At each end of a vehicle's equipment arch, two 40 mm square posts meet a sealed box beam, and the joint needs an outer cover against branches and knocks. The cover lies between the arch's front and back plates, which are 222 mm apart. Heights are from the ground: the plates reach down to 1012 mm, and the beam's sloping shoulder starts at 1140 mm. Four M5 threads lie in one plane, 91 mm either side of the middle, at heights of 1061 and 1113 mm. The arch's outer face is 2 mm outside that plane. It carries no load beyond being brushed, and it comes off with hand tools. Needed: 400 a year.

The beam is already sealed behind it, so this is a guard and needs no gasket. A flat 2 mm sheet of aluminium 5052-H32 brings it flush with the arch's outer face. It doesn't rust when scratched, and weighs about 140 g high up on the vehicle, a third of the same sheet in steel. It is laser cut without a bend, so a dented one is cheap to replace.

It is 221.4 mm wide, 0.3 mm short of the plates on each side, and 125 mm high, which keeps its top edge 3 mm below the shoulder. The four holes are 5.8 mm, to take up the error of threads that sit partly in the posts and partly in the beam.

The lower edge has a relief 16 mm high between the posts.

CAD program (CadQuery, mm):

```python
"""Side cover."""

import math
import cadquery as cq

CLEAR = {3: 3.4, 4: 4.5, 5: 5.5, 6: 6.6, 8: 9, 10: 11, 12: 13, 16: 16.4}
TUBE = 40
ARCH_DEPTH = 222
ARCH_T = 2
ARCH_LOW = 1012
ARCH_SHOULDER = 1140
POST_Y = (ARCH_DEPTH - TUBE) / 2
POST_SIDE_SCREW = 1061
SHELL_SIDE_SCREW = 1113


def make_side_cover():
    foot = (2 * POST_Y - TUBE) / 2
    top = foot - 16 / math.tan(math.radians(55))
    return (
        cq.Workplane("XY", origin=(0, ARCH_LOW, 0))
        .box(ARCH_DEPTH - 0.6, ARCH_SHOULDER - ARCH_LOW - 3, ARCH_T, centered=(True, False, False))
        .edges("|Z")
        .fillet(2)
        .faces(">Z")
        .workplane(origin=(0, 0, 0))
        # relief between the posts
        .polyline([(-foot, ARCH_LOW), (foot, ARCH_LOW), (top, ARCH_LOW + 16), (-top, ARCH_LOW + 16)])
        .close()
        .cutThruAll()
        .faces(">Z")
        .workplane(origin=(0, 0, 0))
        .pushPoints([(y, z) for y in (-POST_Y, POST_Y) for z in (POST_SIDE_SCREW, SHELL_SIDE_SCREW)])
        .hole(CLEAR[5] + 0.3)
    )


result = make_side_cover()
```
